Two of these go into each toy, 600,000 a year. Each connects one end of an AAA cell to a lead.

Datum: the cell's axis where it meets the bay's flat ABS end wall; y points to the bay's open side.

The part slides in from the open side. Ledges stand 0.4 mm over the end wall and overhang the floor from about 4.6 mm either side of the axis out to walls at 5.4 mm. The next terminal's axis is 12.6 mm away. The bay's front wall is round inside, 5.45 mm in radius about the cell's axis. In it is a slot 7.15 mm wide; at the slot's sides the wall's outer face lies at y = -5.5. A 0.9 mm lead must be attached beyond that wall.

One terminal of each pair carries a soldered coil spring, 6 mm across; the other touches the cell's 3.7 mm nub. The contact force is 4.8 N and the current up to 1 A. It must stay put when a lead is tugged or the toy is dropped.

A flat blank does the whole job, so it is stamped from 0.3 mm stainless spring strip in one die with no bends. Nickel plating lets the spring and the lead be soldered on.

The plate is 10.6 mm wide, so its edges run about 0.7 mm under the ledges, which stop it lifting. The end wall backs it against the 4.8 N.

Toward the front it narrows to a 7.2 mm neck, a light press in the 7.15 mm slot. A barb stands out 0.3 mm on each side at y = -5.8, just beyond the wall's outer face. It springs past the plastic and then resists being pulled back. The end tapers to 6.8 mm so that it finds the slot.

A tag 3 mm wide reaches y = -9.6. Its 1.1 mm eye takes the lead, so the solder joint lies outside the bay and its heat stays off the ledges.

CAD program (build123d, mm):

```python
"""Terminal."""

from build123d import *

def mirrored(half):
    return [*half, *[(-x, y) for x, y in half[::-1]]]


STRIP = 0.3  # of the contacts
CONTACT_W, CONTACT_NECK, CONTACT_BACK, CONTACT_FRONT, TAG_W, TAG_END, TAG_EYE, TAG_HOLE = 10.6, 7.2, 4.1, -7.4, 3, -9.6, -8.4, 1.1
BARB, BARB_Y = 0.3, -5.8  # it hooks behind the bay's wall


def contact_outline(cells, tag):
    """The blank of a contact for cells at these x."""
    neck = [(CONTACT_W / 2, 0.1), (CONTACT_NECK / 2, -3.9), (CONTACT_NECK / 2, BARB_Y), (CONTACT_NECK / 2 + BARB, BARB_Y), (CONTACT_NECK / 2 - 0.2, CONTACT_FRONT)] + [(TAG_W / 2, CONTACT_FRONT), (TAG_W / 2, TAG_END)] * tag
    return [(cells[0] - CONTACT_W / 2, CONTACT_BACK), (cells[-1] + CONTACT_W / 2, CONTACT_BACK), *[(at + x, y) for at in cells[::-1] for x, y in mirrored(neck)]]


cells = (0,)
tag = True

with BuildPart() as contact:
    with BuildSketch():
        Polygon(*contact_outline(cells, tag)[::-1], align=None)
        if tag:
            with Locations((0, TAG_EYE)):
                Circle(TAG_HOLE / 2, mode=Mode.SUBTRACT)
    extrude(amount=STRIP, dir=(0, 0, 1))

result = contact.part
```
